- Anchors one screw of an oval marker lamp on the side of a lift truck's mast.
- Behind it is the flat outer face of a steel mast rail, 110 mm wide. The rail must not be drilled: its wall is 10 mm thick and a slide pad runs on the other side.
- In front is a 2 mm sheet cover, its inner face 6 mm from the rail.
- The lamp's M4 screw comes through the cover and reaches 5 mm past its inner face. It stands 44 mm from the rail's front edge.
- Each lamp has two screws, 156 mm apart, and there are two lamps.
- A lamp weighs 80 g; the odd knock from a passing pallet is the real load.
- 1,200 a year.

The rail can't be drilled, so the thread needs metal of its own in the gap. A piece of 6 mm plate fills that gap exactly. It gives the screw 5 mm of thread, more than its 4 mm diameter, and the cover is clamped against solid steel instead of being pulled in.

Nothing limits the outline closely. I make it 24 mm square, which leaves 10 mm of metal round the thread and a good edge for a weld to the rail. The corners have a 3 mm radius.

The part is laser-cut from S235 and tapped M4 through its middle in a jig. It is the same either way round and either way up, so one piece serves all four places and can't be fitted wrongly.

The part in build123d (millimetres):

```python
"""Marker pad."""

import math
from build123d import *

Y = (0, 1, 0)
CUT = Mode.SUBTRACT


def sin(degrees):
    return math.sin(math.radians(degrees))


def tan(degrees):
    return math.tan(math.radians(degrees))


def outline(*corners):
    """A polygon; a corner's third number is its radius."""
    with BuildSketch(mode=Mode.PRIVATE) as s:
        with BuildLine():
            ends = []
            for before, corner, after in zip(corners[-1:] + corners[:-1], corners, corners[1:] + corners[:1]):
                p = Vector(corner[:2])
                if len(corner) > 2 and corner[2]:
                    a, b = (Vector(before[:2]) - p).normalized(), (Vector(after[:2]) - p).normalized()
                    r, half = corner[2], a.get_angle(b) / 2
                    ends.append((p + a * r / tan(half), p + b * r / tan(half)))
                    ThreePointArc(ends[-1][0], p + (a + b).normalized() * (r / sin(half) - r), ends[-1][1])
                else:
                    ends.append((p, p))
            for (_, a), (b, _) in zip(ends, ends[1:] + ends[:1]):
                if (a - b).length > 1e-5:
                    Line(a, b)
        make_face()
    return s.sketch


def rect(u0, u1, v0, v1, r=0):
    return outline((u0, v0, r), (u1, v0, r), (u1, v1, r), (u0, v1, r))


def pad(w, h, r=0, centre=(0, 0)):
    return rect(centre[0] - w / 2, centre[0] + w / 2, centre[1] - h / 2, centre[1] + h / 2, r)


def discs(d, points=((0, 0),)):
    with BuildSketch(mode=Mode.PRIVATE) as s:
        with Locations(*points):
            Circle(d / 2)
    return s.sketch


def laid(way, level, sketch):
    return (Plane.YZ.offset(level) if way[0] else Plane.XZ.offset(-level) if way[1] else Plane.XY.offset(level)) * sketch


def slab(way, start, end, sketch, mode=Mode.ADD, taper=0):
    """Extrudes a sketch along x, y or z, from one level to another."""
    extrude(laid(way, start, sketch), abs(end - start), dir=Vector(way) * math.copysign(1, end - start), taper=taper, mode=mode)


def holes(way, start, end, d, points=((0, 0),)):
    slab(way, start, end, discs(d, points), CUT)


with BuildPart() as p:
    slab(Y, -3, 3, pad(24, 24, 3))
    holes(Y, -3, 3, 4)

result = p.part
```
